- Encloses and shields the electronics under a joystick's housing. Below the panel it only has to keep fingers out.
- Datum: outer face of its floor, on the lever's axis; x forward, z up.
- Housing: a locating rim, 66.4 mm across flats and 73.4 across corners, comes down to z = 54. The housing's corners come down to z = 45.5 and leave 38.8 mm of radius free.
- Four M3 spacers end at z = 1.5, at (-26.7, ±13.5) and (20.3, ±20).
- Rear: a nine-pin socket's shell, 17.1 by 7.9 mm, centred at z = 9.25, stands about 4 mm out through the wall; its posts are 25 mm apart. Two supply leads leave above it.
- Floor: address switch at (9.5, -18), lamps at (18, -13) and (18, -8.5), a sliding cover on two M3 screws and an earth screw.
- The can goes on last, from below, over the fixed socket.
- 4,000 a year.

Shielding and an earth point call for sheet metal, and a seamless cup is quickest drawn. It is 1.5 mm steel, drawn in three stages from a round blank and yellow zinc plated. The corners have 8 mm radius and the floor's edge 4.5 mm, so the sheet can flow.

The cup is 70 mm across flats and 77 across corners, and it slips over the housing's rim with 0.3 mm of room. It is 56 mm high and overlaps the rim by 2 mm.

The socket already stands out where the rear wall has to go. The slot is therefore 21.6 mm tall: the can is moved over the socket 11.5 mm low and then raised. The part of the slot left open above the socket lets the leads out, and a plate covers it.

All holes are pierced after drawing, which would distort them. The floor has 4.2 mm holes for clinch nuts, since 1.5 mm of sheet holds only three M3 threads. Those are enough for the lead plate's two screws.

The part in FreeCAD (millimetres):

```python
"""Can. The floor's outer face, the brief's datum, is at z = 3.5 here."""

import FreeCAD as App
import Part
from FreeCAD import Vector

POSTS = [(-26.7, -13.5), (-26.7, 13.5), (20.3, -20), (20.3, 20)]
CAN_FLATS, CAN_D, CAN_CORNER, CAN_EDGE, SHEET = 70, 77, 8, 4.5, 1.5
CAN_FLOOR, CAN_RIM = 3.5, 59.5
LONG_SPACER = 14
BUS_Z = CAN_FLOOR + SHEET + LONG_SPACER
DSUB_POSTS = 25
DSUB_FLANGE = (30.8, 12.5)
DSUB_Z = BUS_Z - DSUB_FLANGE[1] / 2
M3_CLEAR = 3.4
CLINCH_HOLE = 4.2
SLOT_W, SLOT_R, SLOT_Z = 18.8, 1.5, (7.7, 29.3)  # takes the DE-9 plug's shell; tall, so that the can goes on over the socket
PLATE_SCREWS = [(-6.2, 32), (6.2, 32)]
COVER_AT = (1.5, -18)
COVER_SCREWS = [(-8.5, COVER_AT[1] + y) for y in (-4.5, 4.5)]
WINDOW, WINDOW_AT, EARTH_AT = (9.5, 14), (9.5, COVER_AT[1]), (-5, 25.5)
FLOOR_NUTS = [*COVER_SCREWS, EARTH_AT]
LAMPS, LAMP_HOLE = [(18, -13), (18, -8.5)], 3


def edges_along(shape, axis):
    return [
        e
        for e in shape.Edges
        if len(e.Vertexes) == 2
        and (e.Vertexes[1].Point - e.Vertexes[0].Point).cross(axis).Length < 1e-5
    ]


def cup(inset):
    z = CAN_FLOOR + inset
    height = CAN_RIM - z
    flats = CAN_FLATS - 2 * inset
    body = Part.makeCylinder(CAN_D / 2 - inset, height, Vector(0, 0, z)).common(
        Part.makeBox(flats, flats, height, Vector(-flats / 2, -flats / 2, z))
    )
    body = body.makeFillet(CAN_CORNER - inset, edges_along(body, Vector(0, 0, 1)))
    bottom = min(body.Faces, key=lambda f: f.CenterOfMass.z)
    return body.makeFillet(CAN_EDGE - inset, bottom.Edges)


def rear_hole(y, z, radius):
    return Part.makeCylinder(radius, SHEET, Vector(-CAN_FLATS / 2, y, z), Vector(1, 0, 0))


def floor_hole(x, y, radius):
    return Part.makeCylinder(radius, SHEET, Vector(x, y, CAN_FLOOR))


SOCKET_POSTS = [(side * DSUB_POSTS / 2, DSUB_Z) for side in (-1, 1)]

slot = Part.makeBox(
    SHEET,
    SLOT_W,
    SLOT_Z[1] - SLOT_Z[0],
    Vector(-CAN_FLATS / 2, -SLOT_W / 2, SLOT_Z[0]),
)
slot = slot.makeFillet(SLOT_R, edges_along(slot, Vector(1, 0, 0)))

rear_holes = [rear_hole(y, z, M3_CLEAR / 2) for y, z in SOCKET_POSTS]
rear_holes += [rear_hole(y, z, 1.5) for y, z in PLATE_SCREWS]  # three threads in the sheet; they carry the leads only

floor_holes = [floor_hole(x, y, M3_CLEAR / 2) for x, y in POSTS]
floor_holes += [floor_hole(x, y, CLINCH_HOLE / 2) for x, y in FLOOR_NUTS]
floor_holes += [floor_hole(x, y, LAMP_HOLE / 2) for x, y in LAMPS]

window = Part.makeBox(
    WINDOW[0],
    WINDOW[1],
    SHEET,
    Vector(WINDOW_AT[0] - WINDOW[0] / 2, WINDOW_AT[1] - WINDOW[1] / 2, CAN_FLOOR),
)
window = window.makeFillet(SLOT_R, edges_along(window, Vector(0, 0, 1)))

result = cup(0).cut(cup(SHEET))
for tool in [slot, *rear_holes, *floor_holes, window]:
    result = result.cut(tool)
result = result.removeSplitter()

Part.show(result)
```
